- Turning shoulder of a floor-mounted welding robot; 1,500 a year.
- Datum: J1 axis on its reducer's top face; x along J2, y to the rear, z up (mm).
- J1 reducer below: 104 pilot, 26 M5 on a 130 circle.
- J2 axis: y −150, z 205. Its reducer seats at x −35 (104 pilot, 26 M5 on 130); its motor at x −10 (80 pilot, four M6 on 100).
- J1 gears, z 32 to 45: a 105 wheel on the axis, a 69 pinion 84 away at −20° from +x. A cover seats at z 47 and sets that distance.
- J2 stop post: seat at z 37, x −87 to −67, two M10 spaced 66 about y −150.
- J1 stop lever pivots beneath at (0, −175); its yoke takes M10 at (±53, −133) and (±42, −169).
- The upper arm's hub, 252 across, sweeps up to x −70.
- Peak torque 840 N m about each axis; arm and load 50 kg.
- Gears run in grease; spatter outside.

The turret joins two reducers at right angles and encloses a gear pair. It moves, so I choose A356. At this volume a gravity die pays, with a sand core for the gear room.

- **J1 deck:** the floor is 25 mm thick under the bolt heads. At 840 N m each of the 26 M5 sees about 0.5 kN of shear.
- **J2 wall:** also 25 mm between reducer and motor, with both pilots machined on one axis.
- **Pedestal:** about 190 mm wide at its root, because the arm hangs to one side. Gussets support the motor's side; a saddle and the stop's ledge support the other. Cored pockets take out metal between them.
- **Gear room:** a 76 mm pocket gives the 69 mm pinion 3.5 mm all round. Two dowels place the cover, so its screws do not set the gear centres.

The outside parts near x −8 with 2° draft. Seats and bolt faces are milled, and the outside is painted with those faces masked.

The model, in build123d:

```python
"""Turret. Here z counts from the floor; the brief's datum lies at z = 245."""

import math
from collections import namedtuple
from functools import cache
from build123d import *

J2_OUT, J2_UP = 150, 450  # J2 from the J1 axis and from the floor
DRAFT = 2
SLOPE = math.tan(math.radians(DRAFT))
STOCK = 2.5  # on cast faces that are machined
LEAD = 0.5  # lead-in of seats
PITCH = {3: 0.5, 4: 0.7, 5: 0.8, 6: 1, 8: 1.25, 10: 1.5, 12: 1.75}
CLEAR = {3: 3.4, 4: 4.5, 5: 5.5, 6: 6.6, 8: 9, 10: 11}
DOWEL, DOWEL_LENGTH, DOWEL_PROUD = 5, 10, 4  # ISO 2338
DOWEL_HOLE = DOWEL_LENGTH - DOWEL_PROUD + 1
NOTCH = 2  # width of the zero notches: at each axis two of them stand in line in the zero pose, and the encoder is mastered there
Servo = namedtuple("Servo", "frame plate pilot circle screw length cap cap_length shaft shaft_length key")
LARGE = Servo(90, 7, 80, 100, 6, 195, 84, 34, 14, 32, (5, 16, 20))  # J1, 1 kW; J2's motor has the same flange; key: width, length, middle
PILOT_HEIGHT = 3
Unit = namedtuple("Unit", "outer flange height outer_circle outer_count outer_pilot inner inner_circle inner_count inner_pilot spline ratio")
J1_UNIT = Unit(190, 23, 55, 178, 24, 150, 148, 130, 26, 104, 114, 80)
J2_UNIT = Unit(190, 43, 53, 178, 24, 150, 148, 130, 26, 104, 114, 100)
SPIGOT = 4  # height of their pilots
BACKLASH = 0.04
Gear = namedtuple("Gear", "module teeth start end backlash", defaults=(BACKLASH,))
J1_PINION, J1_WHEEL = Gear(1.5, 44, 0, 13), Gear(1.5, 68, 0, 12)


def centres(a, b):
    return a.module * (a.teeth + b.teeth) / 2


def polar(radius, angle):
    return radius * math.cos(math.radians(angle)), radius * math.sin(math.radians(angle))


BASE_TOP = 190
DECK = BASE_TOP + J1_UNIT.height  # underside of the turret
DECK_FLOOR = DECK + 25
J1_GEARS = DECK_FLOOR + 7
DECK_TOP = J1_GEARS + 15
J1_MOTOR_ANGLE = -20
J1_MOTOR = polar(centres(J1_PINION, J1_WHEEL), J1_MOTOR_ANGLE)
POST_T = 20
POST_PITCH = 66
LEVER_PIVOT = (0, -175)
PIVOT_D = 12
PIVOT_SUNK = 4
YOKE_HOLES = [(side * x, y) for side in (1, -1) for x, y in ((53, 42), (42, 6))]
YOKE_SCREWS = [(x, LEVER_PIVOT[1] + y, DECK) for x, y in YOKE_HOLES]
J2_POST_SEAT, LEDGE_SIDE, SADDLE_SIDE = 282, -87, -64
J2_SEAT = -88  # of the J2 unit in the arm
J2_WALL = J2_SEAT + J2_UNIT.height
J2_MOTOR = J2_WALL + 25
TURRET_PARTING, TURRET_SIDE, TURRET_TOP = -8, 48, 530
GUSSET_SIDE, PEDESTAL_BACK = 104, -100
EYEBOLT = (4, -196, TURRET_TOP - 3)
HUB_R = 103
WAYS = {sign + axis: tuple(int(sign + "1") * (axis == a) for a in "XYZ") for sign in "+-" for axis in "XYZ"}
WAYS["/X"] = (-0.8, 0, 0.6)  # slanted; not used on the turret
PLANES = {"X": Plane.YZ, "Y": Plane.ZX, "Z": Plane.XY}
Flat = namedtuple("Flat", "way at size rise keep", defaults=(STOCK + 1, 0))  # size: a diameter, or width, height and corner radius; keep: a boss in it
Seat = namedtuple("Seat", "way at d depth cored", defaults=(0,))  # a bore with a lead-in; cored: the hole that is there before
Holes = namedtuple("Holes", "way spots d depth sink", defaults=(None,))  # sink: diameter and depth of a counterbore
Reamed = namedtuple("Reamed", "way spots d depth sink", defaults=(None,))  # blind, H7
Taps = namedtuple("Taps", "way spots d depth drilled sink", defaults=(None, None))
Slot = namedtuple("Slot", "way at angle length d depth", defaults=(NOTCH, 1.5))  # about its middle: a zero notch or a keyseat
DowelSlot = namedtuple("DowelSlot", Slot._fields)  # its width is H7


def drill_depth(taps):
    return taps.drilled or taps.depth + 3 * PITCH[taps.d]


def facing(way, at):
    """The place at a point whose z looks along way."""
    return Plane(origin=at, x_dir=PLANES[way[1]].x_dir, z_dir=WAYS[way]).location


def ring(axis, at, circle, count, start=0):
    """Evenly spaced points on a circle about an axis."""
    plane = PLANES[axis]
    return [tuple(Vector(at) + plane.x_dir * u + plane.y_dir * v) for u, v in (polar(circle / 2, start + 360 * k / count) for k in range(count))]


def level(axis, at, points):
    """Points of a plan, given on the next two axes, at one place along an axis."""
    return [tuple(PLANES[axis].offset(at).from_local_coords(p)) for p in points]


def oblong(u0, u1, v0, v1, radius):
    return [(u0, v0, radius), (u1, v0, radius), (u1, v1, radius), (u0, v1, radius)]


def outline(points, way="+Z", at=0):
    """A face through corners (u, v, radius), at a place along an axis, that looks along way."""
    bends = []
    for k, (u, v, radius) in enumerate(points):
        corner = Vector(u, v)
        a, b = ((Vector(*points[j % len(points)][:2]) - corner).normalized() for j in (k - 1, k + 1))
        half = math.radians(a.get_angle(b)) / 2
        if radius:
            bends.append([corner + a * (radius / math.tan(half)), corner + (a + b).normalized() * (radius / math.sin(half) - radius), corner + b * (radius / math.tan(half))])
        else:
            bends.append([corner])
    edges = []
    for before, bend in zip(bends[-1:] + bends, bends):
        edges += [Edge.make_line(before[-1], bend[0])] + ([Edge.make_three_point_arc(*bend)] if bend[1:] else [])
    face = PLANES[way[1]].offset(at) * Face(Wire(edges))
    return face if face.normal_at().dot(Vector(WAYS[way])) > 0 else -face


def drafted(points, axis, start, end, edge=0, draft=DRAFT):
    """A prism along an axis that narrows from start to end, where its edge is rounded."""
    way = ("+" if end > start else "-") + axis
    with BuildPart() as prism:
        extrude(outline(points, way, start), abs(end - start), taper=draft)
        if edge:
            fillet(prism.faces().sort_by(Axis((0, 0, 0), WAYS[way]))[-1].edges(), edge)
    return prism.part


def spun(points, way="+Z", at=(0, 0, 0)):
    """A body of revolution through corners (r, z) or (r, z, radius)."""
    with BuildPart() as body:
        revolve(Plane.XZ * outline([(*p, 0)[:3] for p in points]), Axis.Z)
    return facing(way, at) * body.part


def boss(way, at, d, height):
    """A round, drafted boss that is d across at its top, which lies at a point."""
    return spun([(0, -height), (d / 2 + height * SLOPE, -height), (d / 2, 0), (0, 0)], way, at)


def cutter(feature):
    """What a feature takes away, about its own axis."""
    if isinstance(feature, Flat):
        if isinstance(feature.size, tuple):
            w, h, radius = feature.size
            return drafted(oblong(-w / 2, w / 2, -h / 2, h / 2, radius), "Z", 0, feature.rise, draft=0)
        return spun(oblong(feature.keep / 2, feature.size / 2, 0, feature.rise, 0))
    r, depth = feature.d / 2, feature.depth
    if isinstance(feature, (Slot, DowelSlot)):
        with BuildPart() as slot:
            with BuildSketch():
                SlotCenterToCenter(feature.length, feature.d, rotation=feature.angle)
            extrude(amount=-depth)
        return slot.part
    if isinstance(feature, Seat):
        return spun([(0, 0), (r + LEAD, 0), (r, -LEAD), (r, -depth), (0, -depth)])
    mouth = [(0, 0), (r, 0)]
    if feature.sink:
        wide, deep = feature.sink
        mouth = [(0, 0), (wide / 2, 0), (wide / 2, -deep), (r, -deep)]
    floor = [(r, -depth), (0, -depth)]
    if isinstance(feature, Taps) and drill_depth(feature) > depth:
        core = r - PITCH[feature.d] / 2
        floor = [(r, -depth), (core, -depth), (core, -drill_depth(feature)), (0, -drill_depth(feature))]
    return spun(mouth + floor)


def machine(features):
    """Cuts features into the part that is being built."""
    for feature in features:
        tool = cutter(feature)
        spots = [feature.at] if isinstance(feature, (Flat, Seat, Slot, DowelSlot)) else feature.spots
        with Locations(*[facing(feature.way, spot) for spot in spots]):
            add(tool, mode=Mode.SUBTRACT)


DECK_PLAN = [(-90, -87, 70), (TURRET_PARTING, -92, 20), (128, -87, 12), (128, 16, 20), (62, 86, 45), (TURRET_PARTING, 91, 20), (-90, 86, 70)]
COVER_SCREWS = [polar(82, a) for a in (48, 90, 132, 175, 218)] + [(100, 24), (119, -78)]
J1_DOWELS = level("Z", DECK_TOP, [polar(82, 111), (118, -5)])
J2_AXIS = (-J2_OUT, J2_UP)
J1_OUTLET, J2_NOTCH = (-90, 0, DECK_FLOOR + 6), 135
J2_INLET = Taps("-Y", [(J2_WALL + 13, -232, J2_UP - 23)], 6, 9, 54)
TURRET_CUTS = [
    Flat("-Z", (19, -55, DECK), (270, 340, 40), 7),
    Slot("-Z", (0, 87, DECK), 90, 10),
    Taps("-Z", YOKE_SCREWS, 10, 18, 27),
    Taps("-Z", [(*LEVER_PIVOT, DECK)], 10, 27, 27, sink=(PIVOT_D, PIVOT_SUNK)),
    Seat("-Z", (0, 0, DECK), J1_UNIT.inner_pilot, SPIGOT + 1, 90),
    Holes("-Z", ring("Z", (0, 0, DECK), J1_UNIT.inner_circle, J1_UNIT.inner_count), CLEAR[5], 28),
    Taps("+Z", level("Z", DECK_TOP, COVER_SCREWS), 6, 12),
    Reamed("+Z", J1_DOWELS, DOWEL, DOWEL_HOLE),
    Flat("-X", (J2_WALL, *J2_AXIS), 170),
    Flat("-X", (LEDGE_SIDE + POST_T + 0.5, -J2_OUT, J2_POST_SEAT + 11), (150, 22, 10), POST_T + 1.5),  # the post's seat
    Seat("-X", (J2_WALL, *J2_AXIS), J2_UNIT.inner_pilot, SPIGOT + 1),
    Seat("-X", (J2_WALL + SPIGOT + 1, *J2_AXIS), 40, 7.5),  # motor oil seal
    Holes("-X", [(J2_WALL + 12, *J2_AXIS)], 30, 16),
    Holes("-X", ring("X", (J2_WALL, *J2_AXIS), J2_UNIT.inner_circle, J2_UNIT.inner_count), CLEAR[5], 28),
    Holes("-X", [(J2_WALL + SPIGOT + 1, -178, J2_INLET.spots[0][2])], 6, 11),  # meets the grease inlet
    Taps("-X", [J1_OUTLET], 6, 9, 20, (12, 1)),
    Slot("-X", ring("X", (J2_WALL + 4, *J2_AXIS), 2 * HUB_R, 1, J2_NOTCH)[0], -J2_NOTCH, 12),
    Flat("+X", (J2_MOTOR, *J2_AXIS), 141, 6),
    Seat("+X", (J2_MOTOR, *J2_AXIS), LARGE.pilot, PILOT_HEIGHT + 1, 30),
    Taps("+X", ring("X", (J2_MOTOR, *J2_AXIS), LARGE.circle, 4, 45), 6, 12),
    Flat("+X", (EYEBOLT[0] - 15, EYEBOLT[1], EYEBOLT[2] + 12), (48, 24, 10), 60),
]
EYEBOLT_TAP = Taps("+Z", [EYEBOLT], 10, 26, 26)
J2_POST_TAPS = Taps("+Z", [(LEDGE_SIDE + POST_T / 2, side * POST_PITCH / 2 - J2_OUT, J2_POST_SEAT) for side in (-1, 1)], 10, 21)
DECK_FACE = Flat("+Z", (19, 45, DECK_TOP), (380, 278, 63), 9)
DECK_BOLT_FACE = Flat("+Z", (0, 0, DECK_FLOOR), 141, 6)


@cache
def turret_body():
    """The J2 wall stands on a pedestal nearly as wide as the deck and as deep: gussets on the motor's side, a saddle and the stop's ledge on the arm's."""
    sole, toe, lean = DECK - 6, DECK_TOP + 7, 150 * SLOPE
    wall = [(-30, sole, 0), (-196, sole, 12), (-232, 385, 40), (-232, TURRET_TOP, 18), (-69, TURRET_TOP, 45), (-69, 415, 30), (PEDESTAL_BACK, 328, 60), (PEDESTAL_BACK, toe, 5), (-30, toe, 0)]
    saddle = [wall[0], (-195, sole, 14), (-195, J2_POST_SEAT, 10), (-218, 332, 6), (-202, 360, 4), (-178, 346, 40), (-122, 346, 40), (PEDESTAL_BACK, 359, 4), *wall[-2:]]
    beyond_ledge = [(J2_POST_SEAT + 2, LEDGE_SIDE - 1, 0), (J2_POST_SEAT + 3, SADDLE_SIDE, 2), (370, SADDLE_SIDE, 0), (370, LEDGE_SIDE - 1, 0)]
    beyond_gussets = [(toe, GUSSET_SIDE, 0), (410, TURRET_SIDE, 60), (TURRET_TOP + 5, TURRET_SIDE, 0), (TURRET_TOP + 5, GUSSET_SIDE, 0)]
    slab = [(sole, TURRET_PARTING, 0), (sole + lean, TURRET_PARTING + 150, 0), (toe - lean, TURRET_PARTING + 150, 0),
            (toe, TURRET_PARTING, 0), (toe - lean, TURRET_PARTING - 150, 0), (sole + lean, TURRET_PARTING - 150, 0)]
    with BuildPart() as body:
        extrude(outline(DECK_PLAN, "+Z", DECK - 10), 70)
        extrude(outline(slab, "+Y", -100), 200, mode=Mode.INTERSECT)
        add(drafted(wall, "X", TURRET_PARTING, GUSSET_SIDE))
        extrude(outline(beyond_gussets, "+Y", -240), 180, mode=Mode.SUBTRACT)
        add(drafted(wall, "X", TURRET_PARTING, J2_WALL + 4))
        add(drafted(saddle, "X", TURRET_PARTING, LEDGE_SIDE))
        extrude(outline(beyond_ledge, "+Y", -240), 180, mode=Mode.SUBTRACT)
        add(boss("-X", (J2_WALL - STOCK, *J2_AXIS), 152, 10))
        add([*turret_pockets("+X"), *turret_pockets("-X")], mode=Mode.SUBTRACT)
    return body.part


def turret_pockets(side):
    """The hollow round the J2 motor or under the saddle, and holes that core out the pedestal's root along its neutral axis."""
    tray = [(-116, DECK + 19, 16), (-187, DECK + 19, 16), (-227, 420, 60), (-227, 526, 74), (-74, 526, 74), (-74, 424, 24), (-116, 345, 60)]
    pocket = [(-119, J2_POST_SEAT + 6, 12), (-189, J2_POST_SEAT + 6, 12), (-198, 329, 12), (-119, 329, 12)]
    root, corner = oblong(-106, -82, DECK + 12, DECK + 34, 10.5), oblong(-72, -46, DECK + 8, DECK + 26, 8)
    middle = oblong(-160, -143, DECK + 10, DECK + 27, 8)  # passes between the threads of the yoke's screws
    if side == "+X":
        return drafted(tray, "X", GUSSET_SIDE + 1, J2_MOTOR + STOCK, 3), drafted(root, "X", 129, -5, 3, 1.5)
    under_ledge = [drafted(hole, "X", LEDGE_SIDE - 1, -18, 3, 1.5) for hole in (root, middle)]
    return drafted(pocket, "X", SADDLE_SIDE - 1, J2_WALL + 4, 5), drafted(corner, "X", LEDGE_SIDE - 1, -70, 3), *under_ledge


@cache
def turret_room():
    with BuildPart() as room:
        add(spun([(0, DECK - 6), (45, DECK - 6), (45, DECK_FLOOR + 2), (72, DECK_FLOOR + 2, 3), (72, DECK_TOP + 8), (0, DECK_TOP + 8)]))
        add(spun([(0, DECK_FLOOR + 3), (38, DECK_FLOOR + 3, 3), (38, DECK_TOP + 8), (0, DECK_TOP + 8)], at=(*J1_MOTOR, 0)))
        add(spun([(0, DECK_FLOOR - 3), (12, DECK_FLOOR - 3, 3), (12, DECK_TOP), (0, DECK_TOP)], at=(*polar(85, J1_MOTOR_ANGLE), 0)))
        add(spun([(0, DECK_FLOOR + 4), (17, DECK_FLOOR + 4, 3), (17, DECK_TOP + 8), (0, DECK_TOP + 8)], at=(*polar(75, 18), 0)))
    return room.part


with BuildPart() as turret:
    add(turret_body())
    add(turret_room(), mode=Mode.SUBTRACT)
    machine([DECK_FACE, DECK_BOLT_FACE, *TURRET_CUTS, EYEBOLT_TAP, J2_INLET, J2_POST_TAPS])

result = turret.part
```
